Below the supply filter of a biosafety cabinet hangs a screen that guards the filter's face from hands and tools and lets 830 m³/h of clean air descend evenly over the work. The filter blows through an opening of 1078 × 468 mm in a flat deck; the opening's rear edge is 25 mm in front of the work zone's rear wall; four M5 studs point down from the deck, 570 mm to each side of the middle, at 42 and 482 mm from that wall. Side walls 1178 mm apart and a row of nuts 523 mm from the rear wall limit the screen, which is needed 2,000 times a year, may hang at most 100 mm below the deck, and meets disinfectant and the gas used before servicing.

The screen needs many equal openings and must stay straight between studs 1140 mm apart. It is 1.5 mm 304, punched on a turret, folded on a brake and passivated.

- **Slots:** 378 slots of 56 × 7 mm cover 1067 × 452 mm, nearly the whole air opening. They open 0.144 m², so the air passes at 0.231 / 0.144 = 1.6 m/s and loses little pressure. A single repeated slot suits a cluster tool that punches two at each stroke.
- **Webs:** 13 mm between slots and 10 mm between rows keep the sheet flat during punching.
- **Lips:** both long edges turn down 12 mm. A plain sheet held only near its ends would sag under its own weight.
- **Outline:** 1170 × 514 mm leaves 4 mm at each side wall and 5 mm at the rear, so it can be lifted straight up on to its studs.

CAD program (CadQuery, mm):

```python
"""Diffuser. The origin is the middle of its top face, which lies against the deck,
262 mm in front of the work zone's rear wall; y points to that wall, z up."""

import cadquery as cq

T = 1.5
M5 = 5.5
SIDES = (-1, 1)  # left, right
DIFFUSER = (1170, 514)
DIFFUSER_LIP = 12
DIFFUSER_SLOT, DIFFUSER_PITCH, DIFFUSER_COUNT = (56, 7), (20, 66), (54, 7)
DIFFUSER_STUDS = [(s * 570, y) for s in SIDES for y in (-220, 220)]

size = DIFFUSER
lip = DIFFUSER_LIP
slot = DIFFUSER_SLOT
pitch = DIFFUSER_PITCH
count = DIFFUSER_COUNT
studs = DIFFUSER_STUDS
hole = M5

inside = (
    cq.Workplane("XY", origin=(0, 0, -lip))
    .box(size[0], size[1] - 2 * T, lip - T, centered=(True, True, False))
    .edges("|X and >Z")
    .fillet(T)
)
channel = (
    cq.Workplane("XY", origin=(0, 0, -lip))
    .box(size[0], size[1], lip, centered=(True, True, False))
    .edges("|X and >Z")
    .fillet(2 * T)
    .cut(inside)
)
field = cq.Workplane("XY").rarray(*pitch, *count).slot2D(*slot, angle=90).extrude(-T)

result = (
    channel.cut(field)
    .copyWorkplane(cq.Workplane("XY"))
    .pushPoints(studs)
    .hole(hole)
)
```
